A mower's wheel must turn at one third of the speed of a 13-tooth pinion that runs at 200 rpm, 147 mm away, through a standard 06B roller chain (pitch 9.525 mm, rollers 6.35 mm). This is the wheel-side sprocket. It is held from its outboard side by four 14 mm spacers with M6 threads on a 62 mm circle, which turn with the wheel. Inboard of the chain's middle plane, a bearing's 28 mm ring comes within 1 mm of that plane, its 49 mm housing within 7 mm, and two bolt heads, 35.5 mm from the axis, within 7.1 mm. The axle inside is 25 mm thick. Chain pull peaks at 507 N, grass and grit get everywhere, and machining time is short for the ten needed a year.

One third of the speed means 39 teeth, a pitch circle of 118.4 mm. A bought sprocket would still need boring out, so I laser-cut the whole outline, teeth included, from 5 mm S355. That thickness fits between the chain's inner plates, and straight tooth flanks are good enough at 67 rpm.

The inboard face lies 2.5 mm from the middle plane, so only 7.1 − 2.5 = 4.6 mm is left to the bearing's bolt heads. A 6 mm high cap screw would strike them; the four M6 holes are therefore countersunk on that face. The 40 mm bore lets the bearing's 28 mm ring stand inside the sprocket.

Four 26 mm windows lie between the screws and take out about 80 g. They leave 5 mm of rim under the tooth roots. Paint covers the tumbled plate; the chain will wear it off the teeth.

The part in build123d (millimetres):

```python
"""Sprocket. Origin: on the axis, in the inboard face, 2.5 mm from the chain's middle plane; z points outboard."""

from math import cos, pi, radians, sin, sqrt
from build123d import *

SIDES = (-1, 1)  # left, right
CLEAR = {3: 3.4, 4: 4.5, 5: 5.5, 6: 6.6, 8: 9, 10: 11}
SINK = {6: 13.44}  # ISO 10642 head
WHEEL_CIRCLE = 62
CHAIN_PITCH = 9.525
ROLLER_D = 6.35
SPROCKET_TEETH = 39
SPROCKET_T, SPROCKET_BORE, SPROCKET_WINDOW_D, SPROCKET_WINDOW_R = 5, 40, 26, 38
FLIP = Rot(180, 0, 0)
WHEEL_SCREWS = [(x * WHEEL_CIRCLE / sqrt(8), y * WHEEL_CIRCLE / sqrt(8)) for y in SIDES for x in SIDES]


def pitch_radius(teeth):
    return CHAIN_PITCH / 2 / sin(pi / teeth)


def chain_wheel(teeth):
    """Roller seats with straight flanks; a seat lies on +x."""
    r, seat, flank = pitch_radius(teeth), ROLLER_D / 2 + 0.1, radians(22 + 45 / teeth)
    foot = (r - seat * sin(flank), seat * cos(flank))
    tip = (foot[0] + 3.3 * cos(flank), foot[1] + 3.3 * sin(flank))
    with BuildSketch() as wheel:
        with BuildLine():
            for k in range(teeth):
                turn = lambda x, y, more=0: Vector(x, y).rotate(Axis.Z, (k + more) * 360 / teeth)
                ThreePointArc(turn(foot[0], -foot[1]), turn(r - seat, 0), turn(*foot))
                Polyline(turn(*foot), turn(*tip), turn(tip[0], -tip[1], 1), turn(foot[0], -foot[1], 1))
        make_face()
    return wheel.sketch


with BuildPart() as sprocket:
    extrude(chain_wheel(SPROCKET_TEETH), SPROCKET_T)
    Hole(SPROCKET_BORE / 2)
    with PolarLocations(SPROCKET_WINDOW_R, 4):
        Hole(SPROCKET_WINDOW_D / 2)
    with Locations(*[Pos(*p) * FLIP for p in WHEEL_SCREWS]):
        CounterSinkHole(CLEAR[6] / 2, SINK[6] / 2, counter_sink_angle=90)

result = sprocket.part
```
